- Carries a conveyor's idle roller on its bearing, one at each end.
- Datum: the roller's end face, on its axis.
- Roller tube: bored 52 JS7 for 14 mm from the datum, then 50 mm. The hub must stay fast in it without screws.
- Bearing: 15 × 32 × 9 mm, sealed, clearance class C3, flush with the datum face. The roller turns and the axle stands still.
- Axle: 18 mm thick inboard of the bearing; it must pass the hub freely.
- Load: the drive can pull 433 N in the belt, so about 220 N falls on each hub, plus belt tension. Speed is about 47 rpm.
- Coolant drips from the work.
- 240 a year.

Since the outer ring turns with the roller, it needs a tight seat that runs true to the tube. I turn the hub's outside and its bearing seat from S235 bar in one chucking, so they share an axis.

Outside it measures 52.05 js7. In the 52 JS7 bore that gives 0.02 to 0.08 mm of interference, which holds without screws or weld. The hub is 14 mm long: it stops at the tube's step and ends flush.

The seat is 31.98 mm across and 9 mm deep. Behind it a 5 mm shoulder with a 28 mm bore stops the outer ring and clears the 18 mm axle by 5 mm all round. The press fit closes the seat a little, which the C3 bearing can accept. Lead-ins of 0.5 mm start both fits straight.

CAD program (CadQuery, mm):

```python
"""Tail hub. The origin is the middle of the roller, on its axis; the datum face lies at z = 93, and z points out of the roller."""

import cadquery as cq

LEAD_IN = 0.5
SMALL_BEARING = (15, 32, 9)
ROLLER_L = 186
ROLLER_SEAT = 52
ROLLER_PLUG = 14
ROLLER_PRESS = 0.05


def roller_plug():
    """The outline that is pressed into the roller's tube, to its shoulder; fits are masked for plating."""
    rim, face = (ROLLER_SEAT + ROLLER_PRESS) / 2, ROLLER_L / 2
    return [(0, face - ROLLER_PLUG), (rim - LEAD_IN, face - ROLLER_PLUG), (rim, face - ROLLER_PLUG + LEAD_IN), (rim, face)]


hub = (
    cq.Workplane("XZ")
    .polyline([*roller_plug(), (0, ROLLER_L / 2)])
    .close()
    .revolve(360, (0, 0), (0, 1))
    .faces(">Z")
    .workplane(origin=(0, 0, 0))
    .hole(SMALL_BEARING[1] - 0.02, SMALL_BEARING[2])  # N7
    .faces(">Z")
    .edges(cq.selectors.RadiusNthSelector(0))
    .chamfer(LEAD_IN)
    .faces(">Z")
    .workplane(origin=(0, 0, 0))
    .hole(28, ROLLER_PLUG)
)

result = hub
```
